A folding brace locks the tracks of a hand truck open, and its upper link swings 86 degrees on this sleeve. The link is 6 mm thick with a 16 mm hole. A polymer bush of 14 mm bore sits in it, with a 1 mm flange on the side toward a fixed boss. An M8 button-head screw, 14 mm over the head, goes through the sleeve into the boss and is tightened hard; the link must still turn freely, with 0.5 mm of side play each way, and must not come off over the screw's head. A 250 N pull on the fully raised handle puts about 530 N across the pivot. It gets wet and is never greased. Two per truck make 2,000 a year.

The screw has to clamp something other than the link, so the sleeve is longer than what turns on it: 6 + 1 + 2 × 0.5 = 8 mm. The screw then presses the sleeve against the boss and the link keeps its play.

The outside is 13.94 mm, a running fit in the 14 mm bush. At 530 N the bush sees 530 / (14 × 7) = 5.4 MPa, which a dry polymer carries. I turn the sleeve from 303 stainless, since rust would tear the bush.

The 14 mm screw head would slip through the link's 16 mm hole, so the sleeve has its own flange, 18 mm across and 1 mm thick, under the head. It overlaps the link by 1 mm all round. The bore is 8.2 mm, countersunk to 9.2 at the head end to clear the fillet under the screw's head.

The part in build123d (millimetres):

```python
"""Pivot sleeve."""

from build123d import *

LINK_T = 6
KNEE_T = 8
PIVOT_D = 14
PIVOT_PLAY = 0.06
BUSH_FLANGE = 1
END_PLAY = 0.5
SLEEVE_D, SLEEVE_BORE, SLEEVE_MOUTH, SLEEVE_FLANGE = PIVOT_D - PIVOT_PLAY, 8.2, 9.2, (18, 1)  # the mouth clears the fillet under an M8 head


def turned(*points):
    """A body of revolution about z from its half section (radius, z)."""
    with BuildPart() as body:
        with BuildSketch(Plane.XZ):
            Polygon(*points, align=None)
        revolve(axis=Axis.Z)
    return body.part


def facing(at, way, x_dir=None):
    return Plane(at, x_dir=x_dir, z_dir=way).location


PIVOT_SLEEVE_L, KNEE_SLEEVE_L = (t + BUSH_FLANGE + 2 * END_PLAY for t in (LINK_T, KNEE_T))


def sleeve_profile(length, flange=None):
    """The outside of a pivot's sleeve, from its foot to the end under the screw's head, which lies at z = 0 or the flange's thickness below it."""
    r = SLEEVE_D / 2
    head = [(r, 0), (flange[0] / 2, 0), (flange[0] / 2, 0.3 - flange[1]), (flange[0] / 2 - 0.3, -flange[1])] if flange else [(r, 0.2), (r - 0.2, 0)]
    return [(r - 0.3, length), (r, length - 0.3), *head]


PIVOT_SLEEVE_PROFILE = sleeve_profile(PIVOT_SLEEVE_L, SLEEVE_FLANGE)
profile = PIVOT_SLEEVE_PROFILE

with BuildPart() as body:
    add(turned((0, profile[0][1]), *profile, (0, profile[-1][1])))
    with Locations(facing((0, 0, profile[-1][1]), (0, 0, -1))):
        CounterSinkHole(SLEEVE_BORE / 2, SLEEVE_MOUTH / 2, counter_sink_angle=90)

result = body.part
```
